Eight pins in each toy car, 320,000 a year, hold the front wheels' forked arms on fixed cross rods, and a child must be able to push each one in with a thumb and get it out again. The pin passes through a 5 mm cheek, a 10 mm rod and another 5 mm cheek, 20 in all; measured from the middle of that stack, the rod's hole widens from 7.87 at 0 to 8.04 at 5, each cheek's hole from 7.87 at 5 to 8.04 at 10, and snap rings 0.04 high stand in the holes at 2.5 and 7.5 on both sides. It carries up to 36 N across its axis.

The pin is as long as the stack, 20, and must grip at three narrow places at once. A full round pin that is tight in all three would be far too stiff for a thumb.

So it is a tube that touches on only two opposite lands, 2 wide. The lands measure 7.94 across, which is about 0.08 tight at the narrow places. The rest is set back 0.08, so the tube can spring oval as it goes in. I expect a push of about 20 N, to be tried on first shots. Four shallow grooves take the rings and keep the pin from creeping out.

The wall is about 1 mm. Strength doesn't decide it: 36 N on two shear faces of 22 mm² is under 1 MPa.

It is injection moulded in ABS and parted lengthwise, so that the outside needs no draft. Two side cores meet in the bore, which narrows from 5.8 at the ends.

CAD program (CadQuery, mm):

```python
"""Tube. Its two lands grip an arm's cheeks and the rod between them; it springs oval into its relief, so that a thumb pushes it in."""

import math
import cadquery as cq

PITCH = 10
HALF = PITCH / 2
HOLE = 8
GRIP = 0.06
MOUTH = HOLE + 0.04  # holes narrow from their mouths by the draft; the moulds are trimmed to hold them to 0.01, as a kit needs
RING, RING_AT, RING_RAMP, GROOVE_FLAT = 0.04, 2.5, 0.5, 0.3  # a ring in each hole, this far from its mouth, sits in a groove of the pin
LEAD = 0.3  # lead-in chamfers
DRAFT = 0.55
HOLE_DRAFT = 1
TUBE_L, TUBE_BORE = 20, 5.8
TUBE_RELIEF, TUBE_LAND = 0.08, 2  # a tube is set back this far all round, but for two lands of this width


def sin(angle):
    return math.sin(math.radians(angle))


def hole_r(depth, diameter=MOUTH):
    return diameter / 2 - depth * sin(HOLE_DRAFT)


def ring(radius, at=RING_AT, flat=0, height=RING):
    """The (radius, z) points of a hole's ring, or with a flat of the groove for it; radius gives the plain face's at each z."""
    crest = [(radius(at) - height, z) for z in sorted({at - flat, at + flat})]
    start, end = at - flat - RING_RAMP, at + flat + RING_RAMP
    return [(radius(start), start), *crest, (radius(end), end)]


def groove(radius, at=RING_AT, depth=RING):
    return ring(radius, at, GROOVE_FLAT, depth)


def flipped(points):
    return [(r, -z) for r, z in points[::-1]]


def round_tube(relief=0):
    r, h = hole_r(HALF - 0.5) + GRIP / 2 - relief, TUBE_L / 2
    half = [*groove(lambda z: r, HALF - RING_AT), *groove(lambda z: r, h - RING_AT), (r, h - LEAD), (r - LEAD, h), (TUBE_BORE / 2, h)]
    return (
        cq.Workplane("XZ")
        .polyline([*half, (TUBE_BORE / 2 - h * sin(DRAFT), 0), *flipped(half)])
        .close()
        .revolve(360, (0, 0), (0, 1))
    )


tube = (
    round_tube()
    .intersect(cq.Workplane("XY").box(TUBE_LAND, PITCH, 2 * TUBE_L))
    .union(round_tube(TUBE_RELIEF))
)

result = tube
```
